- One of two equal side members that join the hand shell of a prosthesis to its forearm shell, across the wearer's wrist.
- Datum: the middle of the hand shell's socket. The forearm's socket is 51.5 mm behind it.
- Each socket is a 6.6 mm hole through a land 2.6 mm thick, flaring to 7.0 mm at both faces. Outside is a flat seat at least 14.8 mm across. Inside is a round recess of 10.8 mm. Skin begins 6 mm inward of the land's middle.
- It turns about 40° in each socket and must tilt by 10° either way.
- Loads: 55 N pushing the sockets together, and a knock of 25 N sideways at one end while both sockets hold it square.
- It must come off at the bench with hand tools, and stay within 12 mm outward of the land's middle.
- 60 a year.

Two loads bend this bar. The knock gives 25 × 51.5 / 2 = 644 N mm. The 55 N push acts 5.7 mm off the bar's middle and gives 314 N mm. Beside a stud the bar is 14 mm wide and 4.0 mm thick, so together they make about 26 MPa. PLA bears that along its layers, not safely across them. The bar is therefore printed solid and on its edge, where the layers run through bar and studs alike.

The studs are 6 mm, loose in their holes. Each collar stands 0.85 mm off the land, and the stud ends 0.85 mm beyond the land's other face. A 9 mm washer screwed to that end then allows the 10° tilt, which needs 4.5 × tan 10° = 0.79 mm. A 2.5 mm pilot, drilled 7.8 mm deep, takes a 3 × 8 thread-forming screw.

The collars widen from 8.6 to 12 mm where they meet the bar. The outer face is slightly crowned and chamfered, and lies at most 8.5 mm out.

The part in CadQuery (millimetres):

```python
"""Wrist link."""

import math
import cadquery as cq

LINK_PITCH = 51.5
STUDS_X = (0, -LINK_PITCH)
STUD_D = 6
LAND = 2.6
LEAD_IN = 0.3
STUD_FLOAT = 0.85
COLLAR_D = 8.6
COLLAR_FOOT_D = 12
PILOT_D, PILOT_L, DRILL_POINT = 2.5, 7.8, 118
LINK_W, LINK_T, LINK_CROWN, LINK_INNER, LINK_ENDS = 14, 4.8, 1.2, 3.7, (5, 7.5)
STUD_END = LAND / 2 + STUD_FLOAT  # from the middle of the land to the collar, and to the washer


def stud():
    """Along Y, on a conical collar."""
    r = STUD_D / 2
    return (
        cq.Workplane("XY")
        .polyline([
            (0, -STUD_END), (r - LEAD_IN, -STUD_END), (r, LEAD_IN - STUD_END), (r, STUD_END - 0.3), (r + 0.3, STUD_END), (COLLAR_D / 2, STUD_END),
            (COLLAR_FOOT_D / 2, LINK_INNER), (COLLAR_FOOT_D / 2, LINK_INNER + 1), (0, LINK_INNER + 1),
        ])
        .close()
        .revolve(360, (0, 0, 0), (0, 1, 0))
    )


def pilot():
    """The screw's hole in a stud, with the drill's point."""
    r, floor = PILOT_D / 2, PILOT_L - STUD_END
    return (
        cq.Workplane("XY")
        .polyline([(0, -STUD_END), (r, -STUD_END), (r, floor), (0, floor + r / math.tan(math.radians(DRILL_POINT / 2)))])
        .close()
        .revolve(360, (0, 0, 0), (0, 1, 0))
    )


def make_link():
    """Origin in the palm's socket, X forward, Y outward."""
    front, rear = LINK_ENDS[0], -LINK_PITCH - LINK_ENDS[1]
    middle = (front + rear) / 2
    pin, hole = stud(), pilot()

    # the outer face is crowned
    low = LINK_INNER + LINK_T - LINK_CROWN
    crown = (
        cq.Workplane("XY")
        .moveTo(front + 1, low)
        .threePointArc((middle, low + LINK_CROWN - 0.05), (rear - 1, low))
        .lineTo(rear - 1, 15)
        .lineTo(front + 1, 15)
        .close()
        .extrude(LINK_W, both=True)
    )
    link = (
        cq.Workplane("XZ", origin=(middle, LINK_INNER, 0))
        .slot2D(front - rear, LINK_W)
        .extrude(-LINK_T)
        .cut(crown)
    )
    link = link.faces(">Y").edges().chamfer(0.9)
    link = link.faces("<Y").edges().chamfer(0.5)

    for x in STUDS_X:
        link = link.union(pin.translate((x, 0, 0))).cut(hole.translate((x, 0, 0)))
    return link


result = make_link()
```
